- Left side wall of a small indoor robot car's removable upper body. Sizes in mm: x left of the centreline, y forward of the axles' middle, z above the chassis plate.
- Roof underside z 112.5, M3 screws at (66.5, −14.5) and (66.5, 78). From y −21 it falls 9° rearward; third screw at x 64, 17.5 down that slope.
- Scanner bracket against the inner face, x 73.5: M3 threads at y −30 and −6, z 88; tab 8 x 3 at y 28, z 102.5.
- Nose side turns in 14° from (75, 86); its panel has threads 52.3 along it, z 19 and 85.
- Outside: wing tie's M3 screw at y 66.8, z 41.6.
- Leads inside the nose side: two cable ties, 22 along it at z 87 and 34 along it at z 47.
- Loudspeaker inside: four M3 on 63 x 24 about y 22, z 25.
- Chassis threads M3 at (68.5, −113) and (69.5, 140), screw flanges 10 across. The opposite wall locates; accept 1.5 error here.
- Lifting load 20 N; 500 a year.

Every neighbour wants a face at its own angle, so I fold one 1.5 mm sheet of 5052 into seven facets with six bends. It is laser-cut, bent and powder coated.

The upright wall takes bracket, speaker and wing tie. An 18 mm flange at the top carries the roof, and a lug bent 9° from it follows the deck. The front turns in by 14° as a cheek for the nose panel.

The wall itself ends well ahead of the rear thread. A fin leaning 20° inward runs back and down to a foot there, and a second foot folds out of the cheek. The wall stops 3.5 mm above the chassis, so only the feet seat.

Both feet have 6.4 mm holes. Coated, they let an M3 screw stand 1.6 mm off centre either way, and the 10 mm flange still covers them. Clinch nuts sit where screws arrive from outside into this sheet: three for the cover and one for the tie. Slots open in front of the speaker.

CAD program (build123d, mm):

```python
"""Left support. Here z is measured from the floor, with the chassis plate's top at 71, and x to the right: the wall is drawn on the right and mirrored, so the part lies at negative x."""

from itertools import combinations
from math import cos, radians, sin, tan
from build123d import *

SHEET = 1.5
M3_CLEAR = 3.4
CLINCH_D = 4.2
COAT_ROOM = 0.2
M3_COATED = M3_CLEAR + COAT_ROOM
TOP_Z = 71
REAR_FOOT, FRONT_FOOT = (68.5, -113), (69.5, 140)
FOOT_SLOT = 6
FOOT_FLOAT_D = 6.4
VENTS, VENT_PITCH, VENT_SIZE = 7, 8, (40, 3)
ROOF_Z, ROOF_W, ROOF_REAR, ROOF_FRONT = 185, 75, -21, 86
ROOF_SCREWS = [(66.5, -14.5), (66.5, 78)]
NOSE_SLOPE = 12
NOSE_TAPER = 14
DECK_SLOPE, DECK_REAR, DECK_FRONT = 9, (56.5, -103), (77, -3)  # the ends of its bent edge
DECK_SCREW = (64, -17.5)
WING_BEND = 76
WING_CREASE = ((110, 73), (130, 9))
BLADE_BEND, BLADE_TIP = 12, (53, 130)
STAY_FROM, STAY_L, STAY_STUB = 61, 48, 4  # a flange from the blade's lower edge toward the wall
ANGLE_L = 20
ANGLE_HOLE = 12
FIN_START, FIN_SPREAD, FIN_LEAN, FIN_PEAK, FIN_H = (56, -124.5), 17, 20, (2.5, 20), 53
FOOT_L, FOOT_X = 48, 75.5
WALL_Z, WALL_FLANGE, CHEEK_L = 74.5, 18, 62
PANEL_Y = 148
PANEL_SCREWS = (12, (90, 156))
SPEAKER_AT = (22, 96)
SPEAKER_HOLES = (63, 24)
GILLS_AT = (41, 150)
CHEEK_TIES, CHEEK_TIE_ROOM, WALL_TIE = [(22, 158), (34, 118)], (6.6, 4.7), (-5, 141)
LIDAR_Z = 175
BRACKET_T, BRACKET_Y, BRACKET_DROP, BRACKET_SCREWS = 3, (-36, 0), 23, [(-30, 159), (-6, 159)]
TAB_Y = 28
TAB_W = 8
TAB_PLAY = 0.25
TIE_ROOM = (6.6, 7)
TIE_BAND = (2.5, 1)


def outline(corners):
    """A face through corners (u, v) or (u, v, radius)."""
    with BuildSketch(mode=Mode.PRIVATE) as face:
        Polygon(*[c[:2] for c in corners], align=None)
        for u, v, radius in (c for c in corners if len(c) == 3):
            fillet(face.vertices().sort_by_distance((u, v, 0))[0], radius)
    return face.sketch


def flap(plane, a, b, angle):
    """The plane of a flange to the left of the edge a to b, turned up by angle: x runs along the edge."""
    a, b = plane.from_local_coords(a), plane.from_local_coords(b)
    return Plane(a, b - a, plane.z_dir.rotate(Axis((0, 0, 0), b - a), angle))


def seams(p, q):
    """The straight stretches that the rims of two faces share."""
    for e in p.edges().filter_by(GeomType.LINE):
        a, way = e @ 0, e % 0
        for f in q.outer_wire().edges().filter_by(GeomType.LINE):
            if all((f @ k - a).cross(way).length < 1e-4 for k in (0, 1)):
                low, high = sorted((f @ k - a).dot(way) for k in (0, 1))
                if min(high, e.length) - max(low, 0) > 1:
                    yield a + way * max(low, 0), a + way * min(high, e.length)


def fold(sketches, t, into):
    """Sheet t thick from the sketches of its facets, drawn on one skin up to the lines where they meet.
    Each such line becomes a bend of radius t. The first facet's metal lies toward into."""
    skins = [s.faces()[0] for s in sketches]
    flats, bends = list(skins), []
    normals = {0: Vector(into)}
    for i, j in combinations(range(len(skins)), 2):
        for a, b in seams(skins[i], skins[j]):
            way = (b - a).normalized()
            u, v = (way.cross(skins[k].normal_at()) for k in (i, j))
            u, v = (w if skins[k].is_inside((a + b) / 2 + w * 0.2) else -w for k, w in ((i, u), (j, v)))
            hinge, angle = Axis(a, v.cross(u)), 180 - u.get_angle(v)
            normals[j] = normals[i].rotate(Axis((0, 0, 0), hinge.direction), angle)
            reach = 2 * t if v.dot(normals[i]) > 0 else -t
            setback = abs(reach) * tan(radians(angle / 2))
            for k, w in ((i, u), (j, v)):
                near, far = a - way * t, b + way * t
                flats[k] = flats[k].cut(Face(Wire.make_polygon([near, far, far + w * setback, near + w * setback]))).faces().sort_by(SortBy.AREA)[-1]
            bends.append((i, j, a, b, u * setback, v * setback, reach, hinge.direction, angle))
    solids = [Solid.extrude(flat, normals[k] * t) for k, flat in enumerate(flats)]
    for i, j, a, b, u, v, reach, about, angle in bends:
        way, low, high = (b - a).normalized(), 0, (b - a).length
        for k, w in ((i, u), (j, v)):
            ends = [(Vector(p) - a).dot(way) for p in flats[k].vertices() if (Vector(p) - a - w).cross(way).length < 1e-4]
            low, high = max(low, min(ends)), min(high, max(ends))
        p, q, n = a + u + way * low, a + u + way * high, normals[i]
        solids.append(Solid.revolve(Face(Wire.make_polygon([p, q, q + n * t, p + n * t])), angle, Axis(p + n * reach, about)))
    return solids[0].fuse(*solids[1:], tol=1e-5).clean()


def level(z):
    return Plane.XY.offset(z)


def upright(x):
    """A plane along the car, in y and z."""
    return Plane.YZ.offset(x)


DECK = flap(level(ROOF_Z), (0, ROOF_REAR), (1, ROOF_REAR), DECK_SLOPE)
WING = flap(DECK, (-DECK_REAR[0], DECK_REAR[1]), (-DECK_FRONT[0], DECK_FRONT[1]), -WING_BEND)
BLADE = flap(WING, *WING_CREASE, -BLADE_BEND)
BLADE_EDGE = Vector(BLADE_TIP[0] - 2, BLADE_TIP[1] - 3).normalized()
STAY_ROOT = [tuple(Vector(0, 3) + BLADE_EDGE * u + BLADE_EDGE.rotate(Axis.Z, 90) * v)[:2] for u, v in ((STAY_FROM, 0), (STAY_FROM, STAY_STUB), (STAY_FROM + STAY_L, STAY_STUB), (STAY_FROM + STAY_L, 0))]
STAY_A, STAY_B = map(BLADE.from_local_coords, STAY_ROOT[1:3])
STAY = Plane(STAY_A, STAY_B - STAY_A, (STAY_B - STAY_A).cross(Vector(1, 0, 0)))  # square to the wall
STAY_W = (-ROOF_W - STAY.from_local_coords((ANGLE_L / 2, 0)).X) / STAY.y_dir.X
ANGLE_AT = STAY.from_local_coords((ANGLE_L / 2, STAY_W))
STAY_SCREW = tuple(ANGLE_AT + STAY.z_dir * ANGLE_HOLE)[1:]
CHEEK = Plane((ROOF_W, ROOF_FRONT, 0), (-sin(radians(NOSE_TAPER)), cos(radians(NOSE_TAPER)), 0), (cos(radians(NOSE_TAPER)), sin(radians(NOSE_TAPER)), 0))
FIN = flap(level(TOP_Z + SHEET), FIN_START, (FIN_START[0] + sin(radians(FIN_SPREAD)), FIN_START[1] + cos(radians(FIN_SPREAD))), 90 - FIN_LEAN)
PANEL_END = (PANEL_Y - CHEEK.offset(-SHEET).origin.Y) / cos(radians(NOSE_TAPER))  # along the cheek
PANEL_HOLES = [(PANEL_END - PANEL_SCREWS[0], z) for z in PANEL_SCREWS[1]]
SPEAKER_SCREWS = [(SPEAKER_AT[0] + a * SPEAKER_HOLES[0] / 2, SPEAKER_AT[1] + b * SPEAKER_HOLES[1] / 2) for a in (-1, 1) for b in (-1, 1)]


def crease_at(height):
    """Where the fin meets the wall, so high up the fin: in the fin's plane."""
    return ((ROOF_W - FIN.from_local_coords((0, height)).X) / FIN.x_dir.X, height)


def side_wall(locates):
    """A wall of the hood, on the right, with its fin, cheek, feet and roof flange. Its feet either locate the hood or float."""
    under, foot_z = ROOF_Z - SHEET, TOP_Z + SHEET
    kink = ROOF_REAR + SHEET * tan(radians(DECK_SLOPE / 2))
    inner, tab = ROOF_W - WALL_FLANGE, ROOF_W - 5
    low, high = crease_at((WALL_Z - foot_z) / cos(radians(FIN_LEAN))), crease_at(FIN_H)
    a, b = (Vector(p.Y, p.Z) for p in map(FIN.from_local_coords, (low, high)))
    on, off = (b - a).normalized() * 3, (b - a).normalized().rotate(Axis.Z, -90) * 3
    relief = [tuple(p)[:2] for p in (b + on - off, b + on + off, b + off, b)]
    heel, toe = FIN.from_local_coords((FOOT_L, 0)), [CHEEK.from_local_coords((u, foot_z)) for u in (CHEEK_L - 22, CHEEK_L)]
    with BuildPart() as support:
        with BuildSketch(upright(ROOF_W)) as wall:
            ear = BRACKET_Y[0] - 1
            add(outline([(a.X, a.Y), (ROOF_FRONT, WALL_Z), (ROOF_FRONT, under - 5), (ROOF_FRONT - 3, under - 5), (ROOF_FRONT - 3, under), (kink + 2, under), (kink + 2, under - 10, 2),
                         (ear, under - 13, 3), (ear, LIDAR_Z - BRACKET_DROP - 2, 3), *relief]))
            with Locations(*BRACKET_SCREWS):
                Circle(M3_CLEAR / 2, mode=Mode.SUBTRACT)
            with Locations(*SPEAKER_SCREWS):
                Circle(M3_COATED / 2, mode=Mode.SUBTRACT)
            with Locations(WALL_TIE), GridLocations(TIE_ROOM[0] + TIE_BAND[1], 0, 2, 1):
                Circle(M3_CLEAR / 2, mode=Mode.SUBTRACT)
            with Locations(STAY_SCREW):
                Circle(CLINCH_D / 2, mode=Mode.SUBTRACT)
            with Locations(SPEAKER_AT), GridLocations(VENT_PITCH, 0, VENTS, 1):
                SlotOverall(22, VENT_SIZE[1], rotation=90, mode=Mode.SUBTRACT)
            with Locations((TAB_Y, LIDAR_Z - BRACKET_T / 2)):
                Rectangle(TAB_W + 3 * TAB_PLAY, BRACKET_T + 2 * TAB_PLAY, mode=Mode.SUBTRACT)
            with Locations(GILLS_AT), GridLocations(VENT_PITCH, 0, VENTS, 1):
                SlotOverall(*VENT_SIZE, rotation=65, mode=Mode.SUBTRACT)
        with BuildSketch(level(under)) as flange:
            add(outline([(inner, kink), (tab, kink), (tab, kink + 2), (ROOF_W, kink + 2), (ROOF_W, ROOF_FRONT - 3), (inner, ROOF_FRONT - 3, 2)]))
            with Locations(*ROOF_SCREWS):
                Circle(CLINCH_D / 2, mode=Mode.SUBTRACT)
        with BuildSketch(DECK.offset(-SHEET)) as lug:
            start = DECK.to_local_coords(Vector(0, kink, under)).Y
            add(outline([(inner, start), (inner, DECK_SCREW[1] - 6, 4), (tab, DECK_SCREW[1] - 6, 4), (tab, start)]))
            with Locations(DECK_SCREW):
                Circle(CLINCH_D / 2, mode=Mode.SUBTRACT)
        with BuildSketch(FIN) as fin:
            add(outline([(0, 0), (FOOT_L, 0), (FOOT_L, low[1]), low, high, (*FIN_PEAK, 1.5), (0, low[1])]))
        with BuildSketch(level(foot_z)) as rear_foot:
            add(outline([FIN_START, (FIN_START[0] + 2, FIN_START[1] - 0.6), (FOOT_X, FIN_START[1] + 1, 2), (FOOT_X, heel.Y - 1.7, 1), (heel.X, heel.Y)]))
            with Locations(REAR_FOOT):
                Circle((M3_COATED if locates else FOOT_FLOAT_D) / 2, mode=Mode.SUBTRACT)
        with BuildSketch(CHEEK) as cheek:
            drop = CHEEK_L * cos(radians(NOSE_TAPER)) * tan(radians(NOSE_SLOPE))
            add(outline([(0, WALL_Z), (CHEEK_L - 22, WALL_Z), (CHEEK_L - 22, foot_z), (CHEEK_L, foot_z), (CHEEK_L, under - 2 - drop, 2), (14, under - 5), (0, under - 5)]))
            with Locations(*PANEL_HOLES):
                Circle(M3_COATED / 2, mode=Mode.SUBTRACT)
            with Locations(*CHEEK_TIES), GridLocations(0, CHEEK_TIE_ROOM[0] + TIE_BAND[1], 1, 2):
                Circle(M3_CLEAR / 2, mode=Mode.SUBTRACT)
        with BuildSketch(level(foot_z)) as front_foot:
            out = [p + CHEEK.z_dir * 14 for p in toe]
            add(outline([(toe[0].X, toe[0].Y), (out[0].X, out[0].Y, 2), (out[1].X, out[1].Y, 2), (toe[1].X, toe[1].Y)]))
            with Locations(FRONT_FOOT):
                if locates:
                    SlotOverall(FOOT_SLOT, M3_COATED, rotation=90, mode=Mode.SUBTRACT)
                else:
                    Circle(FOOT_FLOAT_D / 2, mode=Mode.SUBTRACT)
        add(fold([k.sketch for k in (wall, flange, lug, fin, rear_foot, cheek, front_foot)], SHEET, (-1, 0, 0)))
    return support.part


with BuildPart() as support:
    add(side_wall(locates=False))
    mirror(about=Plane.YZ, mode=Mode.REPLACE)

result = support.part
```
